The air hose of a hand-held wrench must be free to turn, or it winds up as the user moves. This part connects the hose to a fixed inlet bushing in the tool's foot.

Datum: the bushing's outer face, height into the tool.

- Bushing: 15 mm bore, 20 mm long, open at both ends.
- Hose: 1/2 NPT male end, tightened with a spanner.
- Throttle spring: 11 mm outside, stands on this part at height 13, pressing outward with 10 to 13 N. Air passes up through its middle and between its coils.
- A mesh strainer disc, 18 mm across and 0.5 mm thick, must fit behind the hose thread.
- Bought parts in standard sizes only.
- Pressure up to 8.3 bar; oil, water and knocks from the floor.
- One per tool, 3,000 tools a year.

A turned part in free-cutting steel, blackened, is strong enough for a taper thread that gets tightened hard.

The stem is 14.94 mm and runs right through the 15 mm bushing, so a 15 mm circlip can hold it on the inner side. Air pushes outward with 0.83 x 177 = 147 N, a light load for the clip. A 1.5 mm O-ring in a 12.6 mm groove seals halfway along, squeezed by 0.3 mm. The shoulder has 0.2 mm of play and turns freely.

The outer body is 29 mm across with two 27 mm flats. That leaves 2.9 mm of metal over the thread's large end, before the chamfers. The 1/2 NPTF thread is 13 mm deep; the strainer sits behind it in the 18 mm hole. A cone then leads the air into a 9.5 mm bore. At height 13 the bore opens to 11.5 mm, and that ledge carries the spring.

The model, in CadQuery:

```python
"""Swivel. Z points into the tool, and z = 0 lies at height 9 from the bushing's outer face."""

from math import radians, tan
import cadquery as cq

END_PLAY = 0.2
INLET_HEX = 9
INLET_IN = 11
SWIVEL_R, SWIVEL_AF, INLET_L = 14.5, 27, 27
NPT_D = 21.22
NPT_TAPER = 1 / 16
NPT_L = 13
NPT_DRILL = 18
NPT_DRILL_L = 15.8
FUNNEL_R = 7
SOCKET_R, SWIVEL_BORE_R, CHAMBER_R, LEDGE_Z, SWIVEL_TOP = 7.5, 4.75, 5.75, 4, INLET_IN + 2.5  # the stem runs right through the inlet
SWIVEL_CLIP = (7.15, 2.2, 3.6, 1)  # DIN 471
SWIVEL_GROOVES = [(6.3, 0, 2), (SWIVEL_CLIP[0], INLET_IN, 1.1)]  # radius, height, width: O-ring and circlip

SWIVEL_OUT = [(SWIVEL_R - 1.5, -INLET_L), (SWIVEL_R, 1.5 - INLET_L), (SWIVEL_R, -INLET_HEX - END_PLAY), (SOCKET_R - 0.03, -INLET_HEX - END_PLAY),
              (SOCKET_R - 0.03, SWIVEL_TOP - 0.3), (SOCKET_R - 0.3, SWIVEL_TOP)]
NPT_FLOOR, NPT_END_R = NPT_DRILL_L - INLET_L, (NPT_D - NPT_TAPER * NPT_L) / 2  # the thread is cut tapered, and drawn plain at its small end
SWIVEL_BORE = [(NPT_END_R + 0.6, -INLET_L), (NPT_END_R, 0.6 - INLET_L), (NPT_END_R, NPT_L - INLET_L), (NPT_DRILL / 2, NPT_L - INLET_L), (NPT_DRILL / 2, NPT_FLOOR), (FUNNEL_R, NPT_FLOOR),
               (SWIVEL_BORE_R, NPT_FLOOR + (FUNNEL_R - SWIVEL_BORE_R) * tan(radians(31))), (SWIVEL_BORE_R, LEDGE_Z), (CHAMBER_R, LEDGE_Z), (CHAMBER_R, SWIVEL_TOP)]

# the shoulder's inner corner is rounded
shoulder = cq.selectors.BoxSelector(
    (-SOCKET_R - 0.5, -SOCKET_R - 0.5, -INLET_HEX - END_PLAY - 0.1),
    (SOCKET_R + 0.5, SOCKET_R + 0.5, -INLET_HEX - END_PLAY + 0.1),
    boundingbox=True,
)
p = (
    cq.Workplane("XZ")
    .polyline([*SWIVEL_OUT, *SWIVEL_BORE[::-1]])
    .close()
    .revolve(360, (0, 0), (0, 1))
    .edges(shoulder)
    .fillet(0.5)
)

for r, z, width in SWIVEL_GROOVES:
    p = p.cut(cq.Workplane("XY", origin=(0, 0, z)).circle(SWIVEL_R).circle(r).extrude(width))

p = p.intersect(cq.Workplane("XY").box(2 * SWIVEL_R + 1, SWIVEL_AF, 2 * INLET_L))  # spanner flats

result = p
```
